- A robot arm of 1,100 kg is lifted by a fork truck. Each tine passes through two upright frames, and this is one of them.
- Datum: the middle of the top face of the foot on which the frame stands. The foot is a steel strip 80 mm wide and 15 mm thick, and the tine runs along it.
- Tine: 150 mm wide, 60 mm high, its middle 105 mm above the datum.
- A level plate, 64 mm wide and 15 mm thick, meets the frame's inner face between 44.5 and 59.5 mm above the datum.
- Load: 2.7 kN upward when all four frames share, 5.4 kN when only two bear.
- Used indoors, and knocked by tines.
- 240 are needed each year.

The tine needs clearance, so the window is 165 × 75 mm with 12 mm corners: 15 mm spare in each direction. A 30 mm band runs all round it.

The top band does the lifting. Taken as a simple beam over 165 mm with 5.4 kN at its middle, it sees 223 N m. At 15 mm thick and 30 mm deep its section modulus is 2,250 mm³, so the stress is about 100 MPa, under half the yield of S235.

The frame is 225 mm wide at the window but narrows to 76 mm at the bottom, to stand on the 80 mm strip. The lower band is deep enough to take the whole edge of the level plate.

Everything lies in one plane, so it is a single cut from 15 mm plate with no bending or machining. It is welded to the foot and painted afterwards.

CAD program (build123d, mm):

```python
"""Fork frame, drawn lying flat: x runs across the tine, y up from the foot's top face, and z through the plate, along the tine.
In place, the middle of its thickness stands 215 mm along the foot from the datum."""

import math
from build123d import *

CUT = Mode.SUBTRACT
FORK_T = 15
FORK_FRAME, FORK_WINDOW, FORK_MIDDLE = (225, 135), (165, 75), 105


def rectangle(x0, x1, y0, y1, r=0):
    return [(x0, y0, r), (x1, y0, r), (x1, y1, r), (x0, y1, r)]


def centred(w, h, r=0, x=0, y=0):
    return rectangle(x - w / 2, x + w / 2, y - h / 2, y + h / 2, r)


def chamfered(corners):
    """Corners (x, y, size): a negative size is a chamfer, and becomes two corners."""
    out = []
    for k, (x, y, *size) in enumerate(corners):
        if size and size[0] < 0:
            for u, v, *_ in (corners[k - 1], corners[(k + 1) % len(corners)]):
                share = -size[0] / math.hypot(u - x, v - y)
                out.append((x + (u - x) * share, y + (v - y) * share, 0))
        else:
            out.append((x, y, size[0] if size else 0))
    return out


def outline(corners):
    """A sketch through corners (x, y, radius)."""
    corners = chamfered(corners)
    if sum(a[0] * b[1] - a[1] * b[0] for a, b in zip(corners, corners[1:] + corners[:1])) < 0:
        corners.reverse()
    with BuildSketch() as sketch:
        Polygon(*[c[:2] for c in corners], align=None)
        for x, y, r in corners:
            if r:
                fillet(sketch.vertices().sort_by_distance((x, y, 0))[0], r)
    return sketch.sketch


def prism(shape, z0, z1, on=Plane.XY, mode=Mode.ADD, taper=0):
    """Extrudes a sketch, or corners, from z0 to z1 above a plane."""
    sketch = outline(shape) if isinstance(shape, list) else shape
    faces = [face if z1 > z0 else -face for face in (on.offset(z0) * sketch).faces()]
    extrude(faces, abs(z1 - z0), dir=on.z_dir * math.copysign(1, z1 - z0), taper=taper, mode=mode)


def spun(profile, on=Plane.XY, mode=Mode.ADD):
    """Revolves corners (radius, height, fillet) about a plane's normal."""
    revolve((Plane(on.origin, on.x_dir, -on.y_dir) * outline(profile)).faces(), Axis(on.origin, on.z_dir), mode=mode)


def drill_depth(holes):
    """How deep the drill's full diameter goes in a blind hole."""
    return holes.depth + {"tap": 2.5 * (holes.pitch or 0), "ream": 1, "drill": 0}[holes.kind]


def drill_size(holes):
    if holes.kind == "drill":
        return holes.d
    size = holes.d - (holes.pitch if holes.kind == "tap" else 0.2 if holes.d <= 13 else 0.5)
    return round(size + 0.001, 1) if size <= 13 else round(size * 2) / 2


def drill(groups):
    """Cuts groups of holes; blind ones end in the drill's point."""
    for holes in groups.values():
        r, core, deep = holes.d / 2, (drill_size(holes) if holes.kind == "tap" else holes.d) / 2, drill_depth(holes)
        rim, step = (holes.sink[0] / 2, holes.sink[1]) if holes.sink else (r, 0)
        mouth = [(rim, 0), (rim, step), (r, step)] if step else [(rim, 0), (r, rim - r)] if holes.sink else [(r, 0)]
        end = [(0, holes.depth)] if holes.through else [(core, holes.depth), (core, deep)] * (core < r) + [(0, deep + 0.6 * core)]
        with BuildPart(mode=Mode.PRIVATE) as tool:
            spun([(0, 0), *mouth, (r, holes.depth), *end])
        add([Plane(at, z_dir=holes.way) * tool.part.solid() for at in holes.at], mode=CUT)


def plate(shape, thickness, holes=None, windows=()):
    with BuildPart() as piece:
        prism(shape, 0, thickness)
        for window in windows:
            prism(window, 0, thickness, mode=CUT)
        drill(holes or {})
    return piece.part


half, low, high = FORK_FRAME[0] / 2, FORK_MIDDLE - FORK_FRAME[1] / 2, FORK_MIDDLE + FORK_FRAME[1] / 2
side = [(38, 0), (55, low, 10), (half, low, 18), (half, high, 18)]

result = plate(side + [(-x, *rest) for x, *rest in side[::-1]], FORK_T, windows=[centred(*FORK_WINDOW, 12, y=FORK_MIDDLE)])
```
